Two elastic cords run up behind a square tube and then lean back toward a moving lever. Your part holds them in line where they bend. Ten a year, half of them for the mirrored left side.

From the tube's axis, x forward:
- The tube is 20 × 20 mm with 1 mm corners, of bare aluminium. The part goes on from the end, must stay where it is set, and can be moved.
- The cords are 6 mm thick, at x = −32, y = ±5. Above the part they lean back by up to 35 degrees and slide as they stretch.
- Their ends carry wire eyes, 12.2 mm across, which must pass through.
- A loose 3 mm cord passes at x = 6, 17 mm toward the wearer.

The elastic cords pull the part backward with 90 N and down with 26 N. The loose cord, when drawn tight, pulls with 60 N.

The backward pull runs from the cords into the collar round the tube. I print the part flat and solid in PETG, so that this pull runs along the layers and not across them.

The collar is 14 mm high, with walls of about 3.5 mm. Its bore is 20.5 mm fore and aft, where it is stiff and needs play, and 20 mm across. A 2 mm slit in front leaves two jaws that spring over the tube's flanks. One M3 screw into an insert clamps them there.

Both cords share a window of 18.8 × 16.8 mm, which lets the 12.2 mm eyes through one at a time. Its edges are rounded to 2.5 mm at both ends, so the cords do not chafe. Behind them stands 4.6 mm of wall.

An ear at the side carries the loose cord in a 4.5 mm hole, flared at both ends. Both faces are alike, so the part turned over serves the left side.

CAD program (CadQuery, mm):

```python
"""Cord guide."""

import cadquery as cq

LEAD = 0.5  # lead-in chamfer
CLEAR = {2: 2.4, 3: 3.4, 4: 4.5, 5: 5.5}
INSERT_L = {3: 5, 4: 5, 5: 8}  # heat-set inserts, in holes of d + 1
STOW_HOLE = 4.5
STOW_MOUTH = 7
STOW_EAR_AT = (6, 17)
STOW_EAR_R = 6.5
TUBE = 20
CORD_D = 6
CORD_BACK = 32
CORD_HALF = 5
GUIDE_TOP = 374
GUIDE_H = 14
GUIDE_WALL = 3.6
GUIDE_SCREW_X = 18
GUIDE_PLAY, GUIDE_SLIT = 0.5, 2  # the collar has play fore and aft, where it is stiff; its two jaws spring over the tube's flanks


def block(x0, x1, width):
    """A block of the guide's height, from x0 to x1."""
    return (
        cq.Workplane("XY", origin=((x0 + x1) / 2, 0, GUIDE_TOP))
        .rect(x1 - x0, width)
        .extrude(-GUIDE_H)
    )


def rims(x0, x1, width):
    """Selects the edges within a rectangle from x0 to x1."""
    return cq.selectors.BoxSelector(
        (x0 - 0.1, -width / 2 - 0.1, GUIDE_TOP - GUIDE_H - 1),
        (x1 + 0.1, width / 2 + 0.1, GUIDE_TOP + 1),
    )


def make_cord_guide():
    """A slit collar with a flared fairlead, wide enough for the cords' eyes, and an ear for the loose cord (STOW in the names). Turned over, it serves the left arm.
    The origin is on the tube's axis, 360 below the part; as drawn, for the right arm, y points toward the wearer."""
    outside, r = TUBE + 2 * GUIDE_WALL, CORD_D / 2 + 0.4
    tube = (-(TUBE + GUIDE_PLAY) / 2, (TUBE + GUIDE_PLAY) / 2, TUBE)
    cords = (-CORD_BACK - r, -outside / 2 - 3, 2 * (CORD_HALF + r))

    guide = (
        block(-CORD_BACK - 8, outside / 2, outside)
        .edges("|Z and >X").fillet(3)
        .edges("|Z and <X").fillet(8)
    )
    lug = block(GUIDE_SCREW_X - 8.5, GUIDE_SCREW_X + 4.5, 14).edges("|Z").fillet(2)
    ear = (
        cq.Workplane("XY", origin=(*STOW_EAR_AT, GUIDE_TOP))
        .circle(STOW_EAR_R)
        .extrude(-GUIDE_H)
    )
    guide = (
        guide.union(lug)
        .union(ear)
        .cut(block(*tube).edges("|Z").fillet(0.6))
        .cut(block(*cords).edges("|Z").fillet(r))
    )
    guide = guide.faces("<Z or >Z").edges(rims(*cords)).fillet(2.5)
    guide = guide.faces("<Z or >Z").edges(rims(*tube)).chamfer(LEAD)

    guide = guide.cut(block(GUIDE_SCREW_X - TUBE / 2, GUIDE_SCREW_X + TUBE / 2, GUIDE_SLIT))

    # the ear's hole, countersunk from both ends
    guide = (
        guide.copyWorkplane(cq.Workplane("XY", origin=(0, 0, GUIDE_TOP)))
        .pushPoints([STOW_EAR_AT])
        .cskHole(STOW_HOLE, STOW_MOUTH, 60)
    )
    guide = (
        guide.copyWorkplane(cq.Workplane("YX", origin=(0, 0, GUIDE_TOP - GUIDE_H)))
        .pushPoints([STOW_EAR_AT[::-1]])
        .cskHole(STOW_HOLE, STOW_MOUTH, 60)
    )

    # the clamping screw and its heat-set nut
    flank = cq.Workplane("XZ", origin=(GUIDE_SCREW_X, 7, GUIDE_TOP - GUIDE_H / 2))
    insert_hole = flank.circle((3 + 1) / 2).extrude(INSERT_L[3] + 1)
    screw_hole = flank.circle(CLEAR[3] / 2).extrude(14)
    return guide.cut(insert_hole).cut(screw_hole)


result = make_cord_guide()
```
